- In a needle gripper, this part sets how far a moving arm travels before it lands on the end of an air cylinder.
- Heights are from the cylinder's rod axis. The cylinder is 25 mm square, so its top is at 12.5.
- Lead screw: M5, parallel to the rod, at 18.1. Turning it must move the part at least 14 mm without rotating it.
- Pocket in the arm: open below at 13.3, roof at 22.3, 26.5 wide, 23 long. At full stroke its outer end lies 3 mm beyond the cylinder's end.
- A rubber pad, 8 wide, 4 high and 1 thick, sits between part and cylinder, with its lower edge at 6.5.
- A depth gauge touches the outer side at 7.8.
- Load on the pad: 59 N held, with blows estimated at 135 N.
- 1,000 are needed each year.

The screw runs above the cylinder and the landing is on its end, so the part is a nut with a finger hanging down. Both are milled from one piece of 6061-T6.

The nut is 8.5 mm long, which leaves 14.5 mm of travel in the pocket and gives the M5 thread 1.7 diameters. Its flat top runs 0.15 mm under the pocket's roof, so it cannot turn with the screw. Its underside clears the cylinder by 0.8 mm.

Finger and pad share 3 mm at full stroke: 1 for the rubber, 2 for the finger. The finger narrows from 10 mm to the pad's 8. A 2 mm root radius thickens it where bending would be greatest. Where that radius begins, 2.8 mm from the pad's middle, 59 N gives 59 x 2.8 / 6.3 = 26 MPa, and a 135 N blow about 60 MPa. Yield is 240 MPa. The finger's back is flat for the gauge.

The part in build123d (millimetres):

```python
"""Stop dog. Its back lies on z = 0, the rod's axis at y = 0."""

import math
from build123d import *

LEAD_IN = 0.3  # at both mouths of the threaded hole
M5 = 5
BLOCK = 25
COVER_D = 13
ARM_GAP = 0.8
ARM_UNDER = BLOCK / 2 + ARM_GAP
BUMPER_W = 8
BUMPER_Y = COVER_D / 2  # its lower edge, as near to the rod as the cylinder's end is solid
DOG_W, DOG_L, DOG_PLAY = 10, 8.5, 0.15  # the pocket's roof keeps the dog from turning
FINGER_T, FINGER_ROOT_R = 2, 2
POCKET_DEPTH = 9
DOG_TOP = ARM_UNDER + POCKET_DEPTH - DOG_PLAY
STOP_Y = ARM_UNDER + 4.8


def both_sides(half):
    return [*half, *[(-x, z) for x, z in reversed(half)]]


def hole(*steps, mouth=0):
    """The room of a hole that runs down from z = 0. A step is (diameter, depth, angle of its floor); mouth is a 45 degree lead-in."""
    radii = [step[0] / 2 for step in steps] + [0]
    section = [(0, 0), (radii[0] + mouth, 0)] + [(radii[0], -mouth)] * bool(mouth)
    for (_, depth, angle), r, inner in zip(steps, radii, radii[1:]):
        section += [(r, -depth), (inner, -depth - (r - inner) * math.tan(math.radians(90 - angle / 2)))]
    with BuildPart() as room:
        with BuildSketch(Plane.XZ):
            Polygon(*reversed(section), align=None)
        revolve(axis=Axis.Z)
    return room.part


def from_below(x, y, z=0):
    return Location((x, y, z), (180, 0, 0))


thread = hole((M5, DOG_L, 180), mouth=LEAD_IN)
with BuildPart() as dog:
    with BuildSketch():
        Polygon(*both_sides([(BUMPER_W / 2, BUMPER_Y), (DOG_W / 2, ARM_UNDER), (DOG_W / 2, DOG_TOP)]), align=None)
    extrude(amount=-DOG_L)
    with BuildSketch(Plane.YZ) as room:  # for the cylinder, under the nut and before the finger
        with Locations((ARM_UNDER, -FINGER_T)):
            Rectangle(ARM_UNDER, DOG_L, align=Align.MAX)
        fillet(room.vertices().group_by(Axis.X)[-1].sort_by(Axis.Y)[-1], FINGER_ROOT_R)
    extrude(amount=DOG_W, both=True, mode=Mode.SUBTRACT)
    with Locations((0, STOP_Y), from_below(0, STOP_Y, -DOG_L)):
        add(thread, mode=Mode.SUBTRACT)

result = dog.part
```
